- Tilting head of a robot's wrist; it carries the reducer that turns the tool. Datum: the tilt axis and the middle plane, z toward the tool.
- Near side: ball bearing 90 x 115 x 13 from 31.5 to 44.5 off the middle, its outer ring held here, and a 90 x 115 x 9 seal outside it. Through its centre the tilt reducer's Ø52 boss drives this part over a 0.15 friction shim seated at 46.85, with eight M5 on Ø40.
- Far side: pivot flange Ø71 seated at 48, pilot Ø40, six M4 on Ø63. A Ø6 setting pin comes through the fork into the far face at z 48.
- Tool reducer: Ø115 flange seated at z 131, Ø90 body 27.5 deep, twelve M4 on Ø102. Its input shaft has a 17 x 35 x 10 bearing from z 46.
- Mitre gears, Ø31.8, meet at the datum, in grease, up to 60 °C; one goes in from the nose on the input shaft.
- Fork: 112 wide near the axis, 134 beyond; its throat passes a Ø133 nose.
- Tilt torque 304 N m; 400 N at z 186.
- 300 yearly, IP65.

This head sits at the end of the arm, so I cast it in aluminium A356. Sand and a core give the hollow, and the seats are bored afterwards.

A drum of Ø126, 108 wide, leaves 2 mm to the fork on each side. A Ø130 nose grows out of it to z 141. Inside is one grease room round the mitre gears, with two plugs at right angles so that fresh grease pushes out the old.

On the near side a Ø52 boss stands in the middle of the bearing's seat and meets the tilt reducer. The tilt torque thus passes through the bearing's centre, and the wrist stays narrow.

That seat is bored 0.046 mm under the bearing's 115 mm. From 20 to 60 °C aluminium outgrows steel by about 115 x 40 x 0.000009 = 0.041 mm, so a full-size ring in a bore of just that size stays tight. But the ring may be 0.015 mm under, and P7 lets the bore reach 114.976 mm: that pair grips by 0.009 mm cold and is 0.032 mm loose at 60 °C. The press fit alone is therefore not enough, and the ring must also be bonded in with retaining compound. The far side has a shallow recess and a Ø40 bore for the pivot.

CAD program (build123d, mm):

```python
"""Tilt housing."""

from functools import cache
from math import cos, radians, sin, tan
from typing import NamedTuple
from build123d import *

NEAR, FAR, FLIP = Rot(90, 0, 0), Rot(-90, 0, 0), Rot(180, 0, 0)  # turn z to -y, +y, -z
ORIGIN = Location()
PITCH = {3: 0.5, 4: 0.7, 5: 0.8, 6: 1, 8: 1.25, 10: 1.5, 12: 1.75}
POINT = tan(radians(20))  # height of a 140 degree drill point per mm of radius
WARM_GRIP = 0.046  # within P7: the outer ring of the near J5 pivot is pressed into aluminium, which takes back 0.041 of this at 60 C
FLOAT = 0.5  # between a shaft's second bearing and the shoulder that it must not meet
BEARINGS = {698: (8, 19, 6), 6901: (12, 24, 6), 6001: (12, 28, 8), 6003: (17, 35, 10), 6203: (17, 40, 12), 6805: (25, 37, 7), 6005: (25, 47, 12),
            6906: (30, 47, 9), 6911: (55, 80, 13), 6815: (75, 95, 10), 6818: (90, 115, 13)}
PIVOT_BEARING = 6818
DOWELS = {4: 10, 6: 16, 8: 24, 12: 28}  # ISO 2338, diameter and length: each stands half in either piece


class Holes(NamedTuple):
    """Like holes in one face. Each place lies at a mouth, with z out of the metal."""
    places: list
    d: float
    depth: float
    pitch: float = 0  # of a tapped hole, whose d is the major diameter
    blind: bool = False
    sink: tuple = (0, 0)  # counterbore: diameter, depth
    reamed: bool = False
    runout: int = 3  # pitches that a blind hole is drilled past its thread

    @property
    def drilled(self):
        return self.depth + self.runout * self.pitch * self.blind

    @property
    def seats(self):
        return [place * Pos(0, 0, -self.sink[1]) for place in self.places]


def polar(r, angle):
    return r * cos(radians(angle)), r * sin(radians(angle))


def spaced(count, start=0):
    return [start + 360 * k / count for k in range(count)]


def ring(face, r, angles):
    return [face * Pos(*polar(r, a)) for a in angles]


def corners(x, y):
    return [(x, y), (-x, y), (-x, -y), (x, -y)]


def facing_near(y):
    """A face that looks toward -y; its x and y are the piece's x and z."""
    return Pos(0, y, 0) * NEAR


def up(z):
    return Pos(0, 0, z)


def down(z):
    return Pos(0, 0, z) * FLIP


def radial(r, z, angle):
    return Rot(0, 0, angle) * Pos(r, 0, z) * Rot(0, 90, 0)


def tapped(places, m, depth, blind=True, pitch=0):
    return Holes(places, m, depth, pitch or PITCH[m], blind)


def dowelled(places, d):
    return Holes(places, d, DOWELS[d] / 2 + 1, blind=True, reamed=True)


def ports(places, depth, m=10):
    """For taper plugs DIN 906."""
    return tapped(places, m, depth, blind=False, pitch=1)


def profile(points, radii=None):
    """A flat face through points; radii rounds the corners that it names by number."""
    with BuildSketch(mode=Mode.PRIVATE) as sketch:
        with BuildLine():
            Polyline(*points, close=True)
        make_face()
        for k, radius in (radii or {}).items():
            fillet(sketch.vertices().sort_by_distance((*points[k], 0))[0], radius)
    face = sketch.face()
    return face if face.normal_at().Z > 0 else -face


def oblong(w, h, r=0):
    return profile(corners(w / 2, h / 2), dict.fromkeys(range(4), r) if r else None)


def disc(d):
    return Face(Wire.make_circle(d / 2))


def spin(points, radii=None, at=ORIGIN, mode=Mode.ADD):
    """Revolves a section (r, z) about the z of a place."""
    revolve(at * NEAR * profile(points, radii), Axis(at), mode=mode)


def pad(face, at, height, taper=0, mode=Mode.ADD, edge=0):
    """Extrudes a face along the z of a place; edge rounds the far rim."""
    solid = extrude(face, height, dir=(0, 0, 1), taper=taper, mode=Mode.PRIVATE).solid()
    if edge:
        solid = solid.fillet(edge, solid.faces().sort_by(Axis.Z)[-1].outer_wire().edges())
    add(at * solid, mode=mode)


def bore(at, d, depth, lead=0.0):
    """A round recess under a face, with a lead-in chamfer."""
    mouth = [(d / 2, -lead), (d / 2 + lead, 0), (d / 2 + lead, 0.01)] if lead else [(d / 2, 0.01)]
    spin([(0, -depth), (d / 2, -depth), *mouth, (0, 0.01)], at=at, mode=Mode.SUBTRACT)


def drill(*patterns):
    for holes in patterns:
        r, core = holes.d / 2, round(holes.d - holes.pitch, 2) / 2
        mouth = [(holes.sink[0] / 2, 1), (holes.sink[0] / 2, -holes.sink[1]), (r, -holes.sink[1])] if holes.sink[0] else [(r, 0.01)]
        pilot = [(core, -holes.depth), (core, -holes.drilled)] if holes.blind and holes.pitch else []
        section = [(0, mouth[0][1]), *mouth, (r, -holes.depth), *pilot, (0, -holes.drilled - core * POINT * holes.blind)]
        tool = Solid.revolve(NEAR * profile(section), 360, Axis.Z)
        add([place * tool for place in holes.places], mode=Mode.SUBTRACT)


class Hollow(NamedTuple):
    """Hollow reducer with its own output bearing: z = 0 on the flange's seat, the output face toward +z."""
    od: float
    flange: float
    bolt_r: float
    screw: int
    body: float
    depth: float
    face_z: float
    length: float
    bore: float
    shaft: float
    face_d: float
    face_r: float
    input_d: float
    input_r: float
    input_screw: int
    front: float  # the housing's diameter on the output side
    face_screw: int
    dowel: int

    @property
    def input_z(self):
        return self.face_z + 1 - self.length

    @property
    def recess(self):
        return self.shaft + 9

    def dowel_hole(self, face):
        return dowelled(ring(face, self.face_r, [WAVE_DOWEL_ANGLE]), self.dowel)


J6_UNIT = Hollow(115, 9, 51, 4, 90, 27.5, 21, 55.5, 29, 35, 76, 30.5, 42, 17.75, 3, 90, 4, 4)  # strain wave, size 25
WAVE_BOLTS, WAVE_DOWEL_ANGLE = spaced(12), 15
CUP_BOSS = 52
CUP_BORE = 26
CUP_BOSS_R = 20
SHIM_T = 0.15  # friction shim under the flexspline: with it eight M5 carry 500 N m
TILT_R = 63
TILT_T = 54
NOSE_R = 65
NOSE_Z = 141
J6_SEAT_Z = 131
CUP_BOSS_FACE_T = 47
BIG_BEARING_T = 31.5
TRUNNION_T = 48
WRIST_PIN, J5_PIN_R = 6, 48  # the J5 setting pin goes through the far arm into the tilt housing
SHIM_SEAT_T = CUP_BOSS_FACE_T - SHIM_T
TILT_FLAT_R, TRUNNION_FLANGE, TRUNNION_PILOT, TRUNNION_SCREW_R, NOSE_BEARING_Z = 73, 71, 40, 31.5, 46
TILT_SEAT = BEARINGS[PIVOT_BEARING][1] - WARM_GRIP
TILT_CUP_TAPS = tapped(ring(NEAR * up(SHIM_SEAT_T), CUP_BOSS_R, spaced(8)), 5, 12)
TILT_TRUNNION_TAPS = tapped(ring(FAR * up(TRUNNION_T), TRUNNION_SCREW_R, spaced(6)), 4, 8)
TILT_UNIT_TAPS = tapped(ring(up(J6_SEAT_Z), J6_UNIT.bolt_r, WAVE_BOLTS), 4, 10)
TILT_PORTS = [ports([at], 13) for at in (down(-TILT_R), radial(TILT_R, 0, 180))]  # grease in and out
TILT_PIN = Holes([up(J5_PIN_R) * FAR * up(TILT_T)], WRIST_PIN, 8, blind=True, reamed=True)


@cache
def tilt_body(stock=0):
    with BuildPart() as body:
        lean = 1.5 * bool(stock)
        pad(disc(2 * TILT_R), facing_near(TILT_T + 2 * stock), 2 * (TILT_T + 2 * stock))
        if stock:
            roof = [(TILT_R + 1, TILT_T + stock), (0, TILT_T + stock + lean), (-TILT_R - 1, TILT_T + stock)]
            pad(profile(roof + [(-x, -y) for x, y in roof]), up(-TILT_R - 1), 2 * TILT_R + 2, mode=Mode.INTERSECT)
        spin([(0, 0), (TILT_T - 2, 0), (NOSE_R, 62), (NOSE_R, NOSE_Z + stock + lean), (0, NOSE_Z + stock + lean)], {2: 60})
        if stock:
            for side in (1, -1):
                pad(profile([(0, lean), (side * NOSE_R * 1.1, 0), (side * NOSE_R * 1.1, 5), (0, 5)]), facing_near(NOSE_R + 1) * Pos(0, NOSE_Z + stock), 2 * NOSE_R + 2, mode=Mode.SUBTRACT)
        else:
            for side in (NEAR, FAR):
                pad(disc(2 * TILT_FLAT_R), side * up(TILT_T), 20, mode=Mode.SUBTRACT)
    return body.part


@cache
def tilt_room(stock=0):
    with BuildPart() as room:
        pad(disc(2 * (TILT_R - 11)), facing_near(34), 34 + BIG_BEARING_T - 8, edge=6)
        pad(oblong(200, 200), up(NOSE_BEARING_Z - 4), 40, mode=Mode.SUBTRACT)
        spin([(0, 60), (24, 60), (J6_UNIT.body / 2 - 3, 92), (J6_UNIT.body / 2 - 3, NOSE_Z + stock + 3), (0, NOSE_Z + stock + 3)], {1: 6})
    return room.part


od = TILT_SEAT
with BuildPart() as tilt:
    add(tilt_body())
    add(tilt_room(), mode=Mode.SUBTRACT)
    spin([(0, TILT_T), (od / 2 + 0.5, TILT_T), (od / 2, TILT_T - 0.5), (od / 2, BIG_BEARING_T), (od / 2 - 4, BIG_BEARING_T), (od / 2 - 4, BIG_BEARING_T - 1),
          (CUP_BOSS / 2, BIG_BEARING_T - 1), (CUP_BOSS / 2, SHIM_SEAT_T), (CUP_BORE / 2, SHIM_SEAT_T), (CUP_BORE / 2, SHIM_SEAT_T - 4), (0, SHIM_SEAT_T - 4)],
         at=NEAR, mode=Mode.SUBTRACT)
    bore(FAR * up(TILT_T), TRUNNION_FLANGE + 1, TILT_T - TRUNNION_T)
    bore(FAR * up(TRUNNION_T), TRUNNION_PILOT, 20, 0.5)
    bore(up(NOSE_Z), J6_UNIT.od + 0.6, NOSE_Z - J6_SEAT_Z)
    bore(up(J6_SEAT_Z), J6_UNIT.body, J6_UNIT.depth + 1.5, 0.5)
    bore(up(61), BEARINGS[6003][1], 61 - NOSE_BEARING_Z + FLOAT)
    bore(up(61), 32.6, 22)
    drill(TILT_CUP_TAPS, TILT_TRUNNION_TAPS, TILT_UNIT_TAPS, *TILT_PORTS, TILT_PIN)

result = tilt.part
```
